Tube that joins a twelve-channel pipette's head to its handle, with the drive running inside. Yearly need 5,000. Heights in mm from its lower end.

- Head frame: two halves close round it from 0 to 9, with only 7 between their walls; it must neither turn nor pull out.
- Handle: a collar of 12.25 bore ends at 44.5 and leaves room up to 53. A nut, 16.9 inside its thread, goes on from below and clamps the neck up against the collar, but must let it turn when eased.
- Inside: a pushrod of 4.2 shaft and 8.4 head; the head's underside moves from 49 down to 33. Its return spring, 8 outside, stands at 13.5 and gives up to 19 N.
- Outside: an ejector sleeve of 12.3 bore slides between 28 and 35.5.
- Load: 120 N upward, at worst all on one half of the row, 27 off the axis.
- Opened for cleaning; ethanol.

The bad case is the off-centre push: 120 N × 27 mm = 3.2 N·m. The tube is 12 mm outside and about 9.2 mm inside just below the flange, a section modulus near 110 mm³. That gives 29 MPa of bending and about 3 MPa of compression. PEI carries this with a margin of three and stands up to ethanol, so I mould it, with the halves parting through the axis and one slide from the upper end for both bores, which widen upward.

The frame leaves only 7 mm, so the foot has two flats 7 mm apart, which also stop it turning. They run out in a 3 mm radius above the frame. A groove from 2 to 4 mm up keys it against pulling out.

Inside, a 4.6 mm bore widens at 13.5 mm to 8.6 mm, and that step is the spring's seat.

The flange is 16.4 mm across, so the nut's thread passes over it, and 2 mm thick. Its underside is a shallow cone for the nut.

The part in build123d (millimetres):

```python
"""Neck. Its lower end, from which the brief counts heights, lies at z = 41.5."""

from build123d import *

RESERVE = 1
FRAME_IN = 3.5
FRAME_TOP = 50.5
RIB = 1.5
BAR_Z = 28.5
BAR_BOSS_H = 10.5
TOP_STOP = BAR_Z + BAR_BOSS_H + RESERVE
NECK_R, NECK_FOOT, NECK_GROOVE, NECK_GROOVE_R, SPRING_SEAT, NECK_TOP = 6, TOP_STOP + RIB, (43.5, 45.5), 4.7, 55, 93
NECK_FLANGE, NECK_FLANGE_R, NECK_FLANGE_T, SEAT_SLOPE = 84, 8.2, 2, 0.25  # the nut seats on a cone
CUT = Mode.SUBTRACT


def turned(*points):
    """An outline of (r, z) points, turned about Z."""
    with BuildPart() as part:
        with BuildSketch(Plane.XZ):
            Polygon(*points, align=None)
        revolve()
    return part.part


def neck_foot(play=0):  # the outline of the neck where the frame holds it
    (low, high), r, root = NECK_GROOVE, NECK_R + play, NECK_GROOVE_R + play
    return [(r, NECK_FOOT), (r, low), (root, low + 0.2), (root, high - 0.2), (r, high)]


cone, face = NECK_FLANGE - SEAT_SLOPE * (NECK_FLANGE_R - NECK_R), NECK_FLANGE + NECK_FLANGE_T
with BuildPart() as neck:
    add(turned((2.3, NECK_FOOT), *neck_foot(), (NECK_R, cone), (NECK_FLANGE_R, NECK_FLANGE), (NECK_FLANGE_R, face), (NECK_R, face),
               (NECK_R - 0.08, NECK_TOP), (4.7, NECK_TOP), (4.3, SPRING_SEAT), (2.44, SPRING_SEAT)))
    with BuildSketch(Plane.YZ):  # the frame's halves clamp two flats, which run out in a radius above them
        with Locations(*((way * (FRAME_IN + 5), FRAME_TOP + 3) for way in (1, -1))):
            RectangleRounded(10, 20, 3, align=(Align.CENTER, Align.MAX))
    extrude(amount=NECK_R + 1, both=True, mode=CUT)

result = neck.part
```
